- Carries about 5 W from a bridge rectifier to both side walls of a drive's housing.
- Datum: the rectifier's M3 screw hole, on its flat upper face. The face is 35 mm wide; it runs 15 mm from the hole toward the circuit board and 10 mm away from it.
- Walls: 36.4 mm to either side, measured 8 mm below the face, leaning inward by 5.5° toward the bottom.
- A soft heat-conducting pad, 10 x 12 mm and 2 mm thick, lies against each wall and should be squeezed to 1.6 mm. Both pads are stuck to this part before it goes into the housing.
- A plug header hangs 2.9 mm above the face, within 9 mm of the board.
- It is fitted to the rectifier before the board goes into the housing.
- 2,000 a year.

The heat has to turn a corner at each side, so this is one strip of sheet with two bent legs. I choose 1050 aluminium: nearly pure, it conducts better than the stronger alloys and bends round a 2 mm inside radius without cracking. Laser cutting and a press brake need no tool of their own.

Each arm is 12 x 2 mm and takes half the heat. From the rectifier's edge to the middle of a leg is about 24 mm, so the drop is 2.5 x 0.024 / (220 x 0.000024) = 11 K. At 2 mm the plate also passes under the plug header with 0.9 mm to spare.

The legs are bent by 95.5°, not 90°, so they lie parallel to the leaning walls and squeeze the pads evenly. Over the rectifier the plate widens to the full 35 mm and runs 11 mm toward the board, to pick up heat from most of the face.

CAD program (CadQuery, mm):

```python
"""Heat plate."""

import functools
import math
import cadquery as cq

CLEARANCE = {3: 3.4, 4: 4.5, 5: 5.5}
BRIDGE_W = 35
PLATE_T, PLATE_ARM_W, PLATE_ROOT_L, PLATE_LEG, PLATE_ANGLE, PLATE_BEND_X = 2, 12, 11, 11, 95.5, 31.4


@functools.cache
def make_heat_plate():
    """Carries the rectifier's heat to both walls of the housing; its origin lies on the rectifier's back, at the screw."""
    angle = math.radians(PLATE_ANGLE)
    bend_end = (PLATE_BEND_X + 2 * PLATE_T * math.sin(angle), -PLATE_T + 2 * PLATE_T * math.cos(angle))
    return (
        cq.Workplane("XZ")
        .moveTo(0, PLATE_T)
        .lineTo(PLATE_BEND_X, PLATE_T)
        .tangentArcPoint(bend_end, relative=False)
        .polarLine(PLATE_LEG, -PLATE_ANGLE)
        .polarLine(PLATE_T, -PLATE_ANGLE - 90)
        .polarLine(PLATE_LEG, 180 - PLATE_ANGLE)
        .tangentArcPoint((PLATE_BEND_X, 0), relative=False)
        .lineTo(0, 0)
        .close()
        .extrude(PLATE_ARM_W)
        .mirror("YZ", union=True)
        .union(cq.Workplane("XY").box(BRIDGE_W, PLATE_ROOT_L, PLATE_T, centered=(True, False, False)))
        .edges("|Z")
        .filter(lambda e: abs(abs(e.Center().x) - BRIDGE_W / 2) < 0.1)
        .fillet(PLATE_T)
        .faces(">Z")
        .workplane(origin=(0, 0, 0))
        .hole(CLEARANCE[3])
    )


result = make_heat_plate()
```
